This is the pressure tube and track of a rodless air cylinder, 1188 mm between its end caps. A piston for a 32 mm bore runs inside, and its 5 mm web, with running faces 6.6 mm apart, passes out through the top along the full length. A steel strip 11 x 0.3 mm closes that opening from inside; another, 13 mm wide, covers it at 27 mm above the bore axis, and magnet strips must hold both.

Measured from the bore axis, each cap has a 31.9 mm spigot, M5 screws at 20 mm up and 20 mm to each side and at 20 mm down and 18 mm to each side, reaching 15.5 mm in, and an air passage 21.5 mm down. Both sides must take 5 x 4.6 mm switches, and supports must grip anywhere. Pressure is 8 bar, peaking at 21. The caps are 54 mm wide and end 27 mm below the axis. We need 5,000 a year, light and cheap.

Everything except the ends is constant along the length, so 6063-T6 is extruded to size and anodised, with no honing. A thin bridge over the slot keeps the bore round until it is milled out.

The slot is 7 mm wide, 0.2 mm clear of each running face. Below it, two lips narrow the gap to 6 mm, and a flat 15 mm above the axis seats the inner strip. Dovetails beside the slot and in its flanks take the magnet strips.

Pressure bends the wall more the farther it lies from the slot. The wall is 5.3 mm beside the bore at axis height, where 21 bar gives about 130 MPa, and the floor is 11 mm. The 5 mm air duct in the floor keeps 3 mm of metal above and below. The corners are hollow to save mass.

The side grooves hold switches and slot nuts, with two windows near one end of one side for inserting switches. Screw channels are threaded 18 mm deep, and a 0.8 mm chamfer leads the seals in.

CAD program (build123d, mm):

```python
"""Barrel."""

from build123d import *

BORE = 32
LENGTH = 1250
SIDES = (1, -1)
M5 = (5, 0.8, 4.2)
CAP_L = 31
BARREL_HALF = LENGTH / 2 - CAP_L
BARREL_W, BARREL_TOP, BARREL_R = 53, 27, 4
SLOT_W, BORE_LEAD, BORE_FLAT = 7, 0.8, 15
SEAT_GAP, SEAT_LIP_TOP, SEAT_LIP_R = 6, 16.3, 0.4
STRIP_Y = 5.6
STRIP_TOP_W = 1.6
STRIP_FOOT_W = 2.2
STRIP_H = 2.5
FLANK_STRIP_Z = 17.7  # a second pair lies in the slot's flanks and holds the sealing band up when vented
TOP_GROOVE_Y, TOP_GROOVE_W, TOP_GROOVE_DEPTH = 13, 3, 2.5
SUPPORT_GROOVE = [(0, 19), (1.8, 20.6), (1.8, 22.6), (0, 22.6)]  # depth and height: takes the claw of a mid-span support
SWITCH_Z = 10.75
SWITCH_SLOT = (5.1, 1.4, 6.5, 5)  # mouth, lip, room, depth: T-slot size 8, for switches 5 x 4.6
NUT_SLOT = (5.2, 1.8, 10, 5.2)  # for slot nuts of size 5
WINDOW_L, WINDOW_W, WINDOW_DEPTH, WINDOW_FROM_END = 12, 7, 4, 7  # switches go in here
UPPER_SCREW, LOWER_SCREW, BARREL_THREAD = (20, 20), (18, -20), 18  # y and z of the cap screws
DUCT_D, DUCT_Z = 5, -21.5
BORE_WALL_R, BORE_WALL_DROP = 21.5, 3  # the wall thickens away from the slot, which 8 bar then spreads by 0.3
CHAMBERS = [((8, 19), (0, 22.6)), ((7, 15), (-25, -17))]  # hollow corners, from and to in y and z
CHANNEL_BOSS_R, CHANNEL_TURNS = 4.4, (0, 25)


def both_sides(half):
    return [*half, *((-y, z) for y, z in reversed(half))]


def screw_corners():
    return [(side * y, z) for side in SIDES for y, z in (UPPER_SCREW, LOWER_SCREW)]


def strip_outline(grip=0.0, top=0.0):
    """A dovetail with a tapered foot: the rubber strip is rolled in from above."""
    return both_sides([(STRIP_TOP_W / 2 - 0.1, -STRIP_H), (STRIP_FOOT_W / 2 + grip, 0.8 - STRIP_H), (STRIP_TOP_W / 2 + grip, -0.6), (STRIP_TOP_W / 2 + grip, top)])


def round_corners(sketch, places, radius):
    """Rounds the corners at those places, and their twins on the other side."""
    fillet([sketch.vertices().sort_by_distance((side * y, z))[0] for y, z in places for side in SIDES], radius)


def bore_section():
    """The bore, the sealing band's seat and the slot."""
    lip = [(SEAT_GAP / 2, BORE_FLAT), (SEAT_GAP / 2, SEAT_LIP_TOP)]
    with BuildSketch() as bore:
        Circle(BORE / 2)
        with Locations((0, BORE_FLAT)):
            Rectangle(BORE, BORE, align=(Align.CENTER, Align.MIN), mode=Mode.SUBTRACT)
        Polygon(*both_sides([*lip, (SLOT_W / 2, SEAT_LIP_TOP + SEAT_LIP_R), (SLOT_W / 2, BARREL_TOP + 1)]), align=None)
        round_corners(bore, lip, SEAT_LIP_R)
    return bore.sketch


def barrel_section():
    """The profile: bore, grooves, duct, screw channels and hollow corners."""
    wall, bore = BARREL_W / 2, bore_section()
    with BuildSketch() as chambers:
        for (y0, y1), (z0, z1) in CHAMBERS:
            with Locations((y0, z0)):
                Rectangle(y1 - y0, z1 - z0, align=Align.MIN)
        with Locations((0, -BORE_WALL_DROP)):
            Circle(BORE_WALL_R, mode=Mode.SUBTRACT)
        with Locations(screw_corners()):
            Circle(CHANNEL_BOSS_R, mode=Mode.SUBTRACT)
        offset(amount=-0.9)
        offset(amount=0.9)
        for place, turn in zip((UPPER_SCREW, LOWER_SCREW), CHANNEL_TURNS):  # each screw channel opens into its chamber
            with Locations(Location(place, turn)):
                Rectangle(CHANNEL_BOSS_R + 1, M5[2] / 2, align=(Align.MAX, Align.CENTER))
                Circle(M5[2] / 2)
    with BuildSketch() as grooves:
        for z, (mouth, lip, room, depth) in ((0, NUT_SLOT), (SWITCH_Z, SWITCH_SLOT), (-SWITCH_Z, SWITCH_SLOT)):
            with Locations((wall, z)):
                Rectangle(2 * depth, mouth)
            with Locations((wall - (lip + depth) / 2, z)):
                RectangleRounded(depth - lip, room, 0.5)
        for z in SIDES:
            Polygon(*[(wall - depth, z * high) for depth, high in SUPPORT_GROOVE][::-z], align=None)
        with Locations((TOP_GROOVE_Y, BARREL_TOP)):
            RectangleRounded(TOP_GROOVE_W, 2 * TOP_GROOVE_DEPTH, 0.6)
        with Locations((STRIP_Y, BARREL_TOP), Location((SLOT_W / 2, FLANK_STRIP_Z), 90)):
            Polygon(*strip_outline(), align=None)
        add(chambers.sketch)
        mirror(about=Plane.YZ)
    with BuildSketch() as section:
        RectangleRounded(BARREL_W, 2 * BARREL_TOP, BARREL_R)
        add(bore, mode=Mode.SUBTRACT)
        with Locations((0, DUCT_Z)):
            Circle(DUCT_D / 2, mode=Mode.SUBTRACT)
        add(grooves.sketch, mode=Mode.SUBTRACT)
    return section.sketch


section = Plane.YZ * barrel_section()
with BuildPart() as barrel:
    extrude(section, amount=BARREL_HALF, both=True)
    for end in SIDES:
        with Locations(Plane((end * BARREL_HALF, 0, 0), x_dir=(0, end, 0), z_dir=(end, 0, 0))):
            CounterSinkHole(BORE_FLAT - 1, BORE / 2 + BORE_LEAD, BORE / 4, 90)  # leads the seals in
            with Locations(screw_corners()):
                Hole(M5[0] / 2, BARREL_THREAD)
    with BuildSketch(Plane.XZ.offset(BARREL_W / 2)):
        with Locations([(WINDOW_FROM_END - BARREL_HALF, z * SWITCH_Z) for z in SIDES]):
            SlotOverall(WINDOW_L, WINDOW_W)
    extrude(amount=-WINDOW_DEPTH, mode=Mode.SUBTRACT)

result = barrel.part
```
